- Carries the charging contacts at the tail of a warehouse robot.
- Measure heights from the top of the chassis floor plate, and lengths rearward from the contact block's back face.
- Contact block: 100 mm wide, 92 mm high, its centre 115 mm up. Two M5 threads in its back lie 60 mm apart, 135 mm up.
- Three leads leave its back between 85 and 102 mm up, within 10 mm of the middle.
- The floor plate is 10 mm steel, can be tapped, and ends 39 mm behind the block's back face. The battery tray begins 9 mm ahead of that face.
- A dock presses on the contacts with 100 N, many times a day; the pads are sprung.
- 300 a year.

The block needs a wall behind it and a foot that can be screwed down from above. One L of 3 mm steel gives both with a single bend. It is laser-cut and zinc-plated.

Only 9 mm is free toward the battery, so the foot points the other way, under the block. It ends 31 mm behind the block's back face, still on the floor plate. Two M6 screws hold it, 60 mm apart.

The wall is 94 mm wide and 160 mm high. The dock's 100 N acts 112 mm above the foot's upper face: 11.2 N m on a section modulus of 141 mm³, or 79 MPa. The contacts then give way by about 1 mm, which their springs take up.

Two 5.5 mm holes take the block's screws. A 26 mm hole, centred 95 mm up, passes all three leads with room round them.

The part in build123d (millimetres):

```python
"""Charger bracket. The origin lies on top of the floor plate, at the wall's front face, 3 ahead of the contact block's back face; x points rearward."""

import math
from build123d import *

CLEAR = {3: 3.4, 4: 4.5, 5: 5.5, 6: 6.6, 8: 9, 10: 11, 12: 13.5}
SIDES = {"left": -1, "right": 1}
PX = (1, 0, 0)
UP = (0, 0, 1)
CUT = Mode.SUBTRACT
CHARGE_WINDOW = (94, 100, 190)  # the opening in the robot's tail: width, and its lower and upper edge above the ground, as FLOOR_TOP
FLOOR_TOP = 30
CHARGER_BRACKET_T = 3
CHARGER_HOLES = 60
CHARGER_FOOT = 22
CHARGER_RISE = 20


def aim(at, way, x=None):
    """The place at a point whose z points that way."""
    return Plane(origin=at, z_dir=way, x_dir=x).location


def outline(points, r=0):
    """A face through corner points; a corner's third number, or else r, is its radius."""
    face = Face(Wire.make_polygon([(p[0], p[1], 0) for p in points]))
    for p in points:
        if radius := p[2] if len(p) > 2 else r:
            face = face.fillet_2d(radius, [min(face.vertices(), key=lambda v: math.hypot(v.X - p[0], v.Y - p[1]))])
    return face if face.normal_at().Z > 0 else -face


def rods(d, spots, way, length, mode=Mode.ADD):
    with Locations(*[aim(p, way) for p in spots]):
        Cylinder(d / 2, length, align=(Align.CENTER, Align.CENTER, Align.MIN), mode=mode)


def drill(d, spots, way, depth):
    rods(d, spots, way, depth, CUT)


def folded(points, t, r):
    """The section of a strip of thickness t that lies left of a line through the points, bent at inside radius r."""
    line = [Vector(*p) for p in points]
    ways = [(b - a).normalized() for a, b in zip(line, line[1:])]
    normals = [Vector(-w.Y, w.X) for w in ways]
    near, far = [(*points[0], 0)], [(*tuple(line[0] + normals[0] * t)[:2], 0)]
    for p, u, v, m, n in zip(line[1:], ways, ways[1:], normals, normals[1:]):
        left, q = u.cross(v).Z > 0, p + (m + n) * (t / (1 + m.dot(n)))
        near.append((p.X, p.Y, r + t * left))
        far.append((q.X, q.Y, r + t * (not left)))
    return outline([*near, (*points[-1], 0), (*tuple(line[-1] + normals[-1] * t)[:2], 0), *far[::-1]])


def strip(section, plane, span):
    """A section drawn on a plane, extruded between two distances from it."""
    extrude(plane.offset(span[0]) * section, span[1] - span[0], dir=plane.z_dir)


width, z0, z1 = CHARGE_WINDOW
with BuildPart() as part:
    strip(folded([(0, z1 - FLOOR_TOP), (0, 0), (34, 0)], CHARGER_BRACKET_T, 3), Plane.XZ, (-width / 2, width / 2))
    drill(CLEAR[6], [(CHARGER_FOOT, s * CHARGER_HOLES / 2, 0) for s in SIDES.values()], UP, CHARGER_BRACKET_T)
    drill(CLEAR[5], [(0, s * CHARGER_HOLES / 2, (z0 + z1) / 2 + CHARGER_RISE - FLOOR_TOP) for s in SIDES.values()], PX, CHARGER_BRACKET_T)
    drill(26, [(0, 0, (z0 + z1) / 2 - 20 - FLOOR_TOP)], PX, CHARGER_BRACKET_T)

result = part.part
```
